Round the screw of an electric actuator goes a tube that joins gearbox and front plate. Users clamp position sensors to its outside. Datum: the screw's axis, y up.
- End faces of housing and plate: 258.4 mm apart, a 0.7 mm gasket at each; round spigots of 49.6 mm enter the bore.
- M5 bolts at x ±33, y ±23 enter 16 mm at the rear and 11.6 mm in front. The rear four carry 11,350 N together.
- The nut's guide slides inside on four 10.2 mm lobes centred at x ±19.7, y ±19.7. The tube must stop it from turning, against 7.5 N m.
- The guide's magnets, at x ±21.1, y −7.5 and at x 0, y −21.1, must be sensed from outside anywhere along the stroke.
- The motor above leaves room up to y 31; total width 93 mm.
- Outdoors, IP45, −25 to 65 °C; 8,000 a year.

Nearly everything asked for runs the full length: guide track, sensor mounts and bolt holes. One extruded section gives them all, so the tube is only sawn to 257 mm and tapped. Aluminium also lets the magnets' field through, which a mild steel tube would not.

The bore is 50 mm square with 5.3 mm corners, in which the guide's lobes run with 0.2 mm of play a side. With a lever of 19.7 mm to the flat walls, 7.5 N m puts only 7,500 / (4 × 19.7) = 95 N on each lobe.

T-slots lie on both sides and below, over the magnets, with 4 mm of wall behind the side ones and 2.6 mm behind the lower one. Their mouths are 23.4 mm wide under 2 mm lips. The top stays plain, because the motor passes close above it.

The four ports are extruded at 4.2 mm, ready for M5 taps, 20 mm deep. Each rear thread carries 2,840 / (π × 5 × 16) = 11 MPa in shear.

The part in build123d (millimetres):

```python
"""Cover tube."""

from build123d import *

BOLT_X, BOLT_Y = 33, 23  # the four M5 bolts at each end of the tube
TUBE_L, TUBE_W, TUBE_H, LOBE_R = 257, 58, 56.4, 5.2
SLOT_W, SLOT_MOUTH, LIP_X, LIP_Y, LIP_T = 28.6, 23.4, 35, 34, 2  # sensor T-slots in both sides and below
TUBE_BORE, TUBE_BORE_R, PORT_D, PORT_THREAD = 50, 5.3, 4.2, 20


def corners(x, y):
    return [(x, y), (-x, y), (-x, -y), (x, -y)]


BOLTS = corners(BOLT_X, BOLT_Y)


def discs(d, places=((0, 0),), z=0):
    """Circles on the level z, for bosses and holes."""
    with BuildSketch(Plane.XY.offset(z)) as sketch:
        with Locations(*places):
            Circle(d / 2)
    return sketch.sketch


def tube_profile():
    side, top, slot, mouth, web = TUBE_W / 2, TUBE_H / 2, SLOT_W / 2, SLOT_MOUTH / 2, BOLT_Y - LOBE_R
    with BuildSketch() as sketch:
        Polygon((0, top), (0, 0.6 - top), (slot, 0.6 - top), (slot, LIP_T - LIP_Y), (mouth, LIP_T - LIP_Y), (mouth, -LIP_Y), (slot + 3, -LIP_Y), (slot + 3, -top),
                (BOLT_X, -top), (BOLT_X, -web - 2), (LIP_X, -web - 2), (LIP_X, -mouth), (LIP_X - LIP_T, -mouth), (LIP_X - LIP_T, -slot), (side, -slot),
                (side, slot), (LIP_X - LIP_T, slot), (LIP_X - LIP_T, mouth), (LIP_X, mouth), (LIP_X, web + 2), (BOLT_X, web + 2), (BOLT_X, top), align=None)
        with Locations(BOLTS[0], BOLTS[3]):
            Circle(LOBE_R)
        mirror(about=Plane.YZ)
        fillet(sketch.vertices().filter_by(lambda v: abs(v.X) > 1 and abs(abs(v.X) - BOLT_X) + abs(abs(v.Y) - top) > 0.1), 0.6)
        RectangleRounded(TUBE_BORE, TUBE_BORE, TUBE_BORE_R, mode=Mode.SUBTRACT)
        add(discs(PORT_D, BOLTS), mode=Mode.SUBTRACT)
    return sketch.sketch


with BuildPart() as tube:
    extrude(tube_profile(), TUBE_L, dir=(0, 0, 1))
    extrude(discs(5, BOLTS), PORT_THREAD, mode=Mode.SUBTRACT)
    extrude(discs(5, BOLTS, TUBE_L), -PORT_THREAD, mode=Mode.SUBTRACT)

result = tube.part
```
